Eight of these, 2,400 a year, fix a robot's two plastic shells to its 5 mm steel floor plate, each bearing a quarter of a 100 N pull on a shell. At the plate's top the shell's outer face stands 227 mm from the centreline and leans inward 1° as it rises, but its wall may be 2 to 4.5 mm thick, and an M4 screw comes through it 12 mm above the plate. From below, another M4 screw passes a slot that lets it stand 202.5 to 207.5 mm from the centreline; castor nuts reach out to 188 mm, the feet of the frame's bulkheads, which lie on the plate beside four of the brackets, to 195 mm, and nobody can reach inside once the shells are on.

The wall's thickness is the unknown, so the bracket finds its own place. It stays slack in the slot until the shell is screwed to it, and is then drawn up from below.

It is an angle of 2 mm DC01, 30 mm wide, with one bend and zinc plating. The upright is 22 mm high and leans inward 1°, so it lies flat against the shell. It stands 18 mm outside the foot's screw, which suits a 3 mm wall with the screw at 206 mm. Walls of 2 to 4.5 mm then need only 1 mm outward or 1.5 mm inward.

Both holes take clinch nuts, so each screw is driven from outside. The foot's tail is 7 mm long. At full slide it ends 195.5 mm from the centreline, which clears the bulkheads' feet by 0.5 mm and the castor nuts by 7.5 mm, so it can't be longer. The pull, 25 N at 12 mm, is 0.3 N m, about 15 MPa. The shape is symmetrical, so one part serves all eight places.

CAD program (CadQuery, mm):

```python
"""Shell bracket. The origin lies on the plate's top, on the axis of the foot's screw; x points outward to the shell, z up."""

import math
import cadquery as cq

DRAFT = 1  # the body's walls lean, to leave the hollow forming tool
BRACKET_W = 30
BRACKET_H = 22
BRACKET_SCREW = 12
BRACKET_REACH, BRACKET_TAIL = 18, 7  # to each side of the foot's screw
CLINCH = {3: 4.2, 4: 5.4, 5: 6.4}  # holes for self-clinching nuts and standoffs
SHEET, BEND_R = 2, 2  # folded steel
MID = SHEET / 2
LEAN = math.tan(math.radians(DRAFT))
COS, SIN = math.cos(math.radians(DRAFT)), math.sin(math.radians(DRAFT))
BRACKET_FACE = cq.Plane(
    origin=(BRACKET_REACH - BRACKET_SCREW * LEAN, 0, BRACKET_SCREW),
    xDir=(0, 1, 0),
    normal=(COS, 0, SIN),
)

top_x = BRACKET_REACH - MID - BRACKET_H * LEAN
inner_x = BRACKET_REACH - SHEET - SHEET * LEAN

bracket = (
    cq.Workplane("XZ")
    .polyline([
        (-BRACKET_TAIL, 0),
        (BRACKET_REACH, 0),
        (top_x + MID * COS, BRACKET_H + MID * SIN),
        (top_x - MID * COS, BRACKET_H - MID * SIN),
        (inner_x, SHEET),
        (-BRACKET_TAIL, SHEET),
    ])
    .close()
    .extrude(BRACKET_W / 2, both=True)
    .edges(cq.selectors.NearestToPointSelector((BRACKET_REACH, 0, 0)))
    .fillet(BEND_R + SHEET)
    .edges(cq.selectors.NearestToPointSelector((inner_x, 0, SHEET)))
    .fillet(BEND_R)
)

for plane in (cq.Plane.XY(), BRACKET_FACE):
    bracket = bracket.cut(cq.Workplane(plane).circle(CLINCH[4] / 2).extrude(2 * SHEET, both=True))

result = bracket
```
